On a moving robot arm, a cable chain rolls out and back beside the slide. This piece carries its lower run. Datum: the middle of the arm's mounting block; y runs to the rear.

- Mounting ledge on the block: x 38 to 60, y −36 to 36, flat, with M4 threads at (45, −26), (54, −10) and (45, 22). A wall rises at x = 38.
- Chain: 42 mm wide, centred on x = 70, pitch 35 mm. Its fixed link has two 4.5 mm holes at x 62 and 78, y −81.5, and is screwed down from inside the link.
- From there the chain runs forwards. At full travel it lies straight to y = −286, then turns up.
- Load: about 4 N of chain and cables. Sag at most 0.5 mm.
- 20 a year.

The chain runs forwards far beyond the ledge, so this is a cantilever with a light load. I make it a flat bar of 6061 aluminium, 55 × 273 × 4.76 mm, laser-cut and tapped.

It spans x 39 to 94. That clears the ledge's wall by 1 mm and carries the chain's full 42 mm width. It ends at y = −243, so at full travel the last 43 mm of straight chain, little more than one link, carries itself.

The free length ahead of the ledge is 207 mm. With the shelf's own 1.4 N the load is about 5.4 N, and the tip sags 5.4 × 207³ / (8 × 69,000 × 494) = 0.2 mm, plus a little twist because the chain lies beside the screws. A 2 mm sheet would bend thirteen times as easily and need a folded edge.

Three 4.5 mm holes match the ledge. Two M4 threads take the chain's end link, so no nuts are needed underneath.

The model, in CadQuery:

```python
"""Y chain shelf."""

import cadquery as cq

CLEAR = {2: 2.4, 3: 3.4, 4: 4.5, 5: 5.5, 6: 6.6, 8: 9}
ADAPTER = dict(shelf_screws=((45, -26), (54, -10), (45, 22)))
Y_SHELF = dict(x=(39, 94), y=(-243, 30), t=4.76)
CHAIN = dict(pitch=35, screws=16)
Y_CHAIN = dict(fixed=-99, x=70)


def pair(distance):
    return (-distance / 2, distance / 2)


(x0, x1), (y0, y1) = Y_SHELF["x"], Y_SHELF["y"]

shelf = (
    cq.Workplane("XY")
    .moveTo((x0 + x1) / 2, (y0 + y1) / 2)
    .rect(x1 - x0, y1 - y0)
    .extrude(Y_SHELF["t"])
    .edges("|Z")
    .fillet(3)
    .pushPoints(ADAPTER["shelf_screws"])
    .circle(CLEAR[4] / 2)
    .cutBlind(Y_SHELF["t"])
    .pushPoints([(Y_CHAIN["x"] + u, Y_CHAIN["fixed"] + CHAIN["pitch"] / 2) for u in pair(CHAIN["screws"])])
    .circle(4 / 2)
    .cutBlind(Y_SHELF["t"])
)

result = shelf
```
